- Four push keys and the splash seal (IP54) in the hand control of a robot arm.
- Datum: the top of the circuit board, 28 × 38 mm with 3 mm corners; positions from its centre.
- Four switches on the board at ±6.5 and ±9 mm. The first 3 mm above the board must stay free for them.
- A rigid panel lies 4 mm above the board. It is 4 mm thick, with a Ø8.6 hole over each switch, and two screws press it down.
- Board and keys share a pocket of 28.4 × 38.4 mm. The board lies on a bare ledge round the pocket's floor, which bears it over a width of 2 mm at the short sides, and of 1.1 and 2.9 mm at the long ones. The panel rests on a bare face round the pocket, at least 4.5 mm wide, and has an unsealed gap of 0.2 mm round its edge, where water can enter.
- Keys are found by touch, often with gloves, and pressed with a fingertip.
- Sweat, polishing dust, cleaning agents.
- 300 pieces a year.

One silicone piece can be spring, key and seal at once. It is pressed in a small two-part mould.

A 2 mm wide rim follows the board's edge and carries a 1 mm skin, from which four Ø8 keys rise. Unloaded, rim and skin are 4.7 mm high. The panel leaves 4 mm, and 0.1 mm of sealant under it makes that 4.1 mm, so the rim is squeezed by 0.6 mm, or 13 %, and seals all round against panel and board without glue. The room under the skin then shrinks from 3.7 to 3.1 mm, of which the switches need 3 mm.

The mat alone doesn't keep splashes out of the hand control. Under a bare panel, water from the panel's edge can run down outside the rim and on under the board: the gap there is 0.2 mm, or up to 0.4 mm if the mat lies to one side, and the squeezed rim swells by only about 0.18 mm each way. So an unbroken 1 mm bead of neutral-curing silicone sealant is laid on the face round the pocket, inside the two screws, and the panel is screwed down while that is soft, so that it presses the bead to a film of about 0.1 mm. This stops the water before it reaches the pocket. The bead holds more than the film needs: the surplus goes into the gap beside the rim, and what comes out at the panel's edge is wiped off. Under the board, a film would take room from the switches; under the panel, it adds to it. Whoever takes the panel off later cleans the face and lays a new bead.

The keys are 5.5 mm tall: 4 mm to pass the panel and 1.5 mm to stand out, enough to find with a glove. In their Ø8.6 holes they have 0.3 mm all round and don't rub. Water that enters there stops on the unbroken skin. The key tops are rounded by 0.8 mm.

The model, in CadQuery:

```python
"""Key mat."""

import cadquery as cq

PANEL_THICK = 4
KEYS, KEY_D, BUTTON_BOARD, KEY_ROOM = ((-6.5, -9), (-6.5, 9), (6.5, -9), (6.5, 9)), 8, (28, 38), 3
MAT_SQUEEZE, KEY_RISE = 0.7, 1.5  # the squeeze under a bare panel; the film of sealant there takes 0.1 of it


def rounded(width, depth, radius, height):
    return cq.Workplane("XY").rect(width, depth).extrude(height).edges("|Z").fillet(radius)


MAT_THICK = 1
MAT_RIM = KEY_ROOM + MAT_SQUEEZE

mat = rounded(*BUTTON_BOARD, 3, MAT_RIM + MAT_THICK).cut(
    rounded(BUTTON_BOARD[0] - 4, BUTTON_BOARD[1] - 4, 1.5, MAT_RIM)
)
keys = (
    cq.Workplane("XY")
    .workplane(offset=MAT_RIM + MAT_THICK)
    .pushPoints(KEYS)
    .circle(KEY_D / 2)
    .extrude(PANEL_THICK + KEY_RISE)
)

result = mat.union(keys).faces(">Z").edges().fillet(0.8)
```
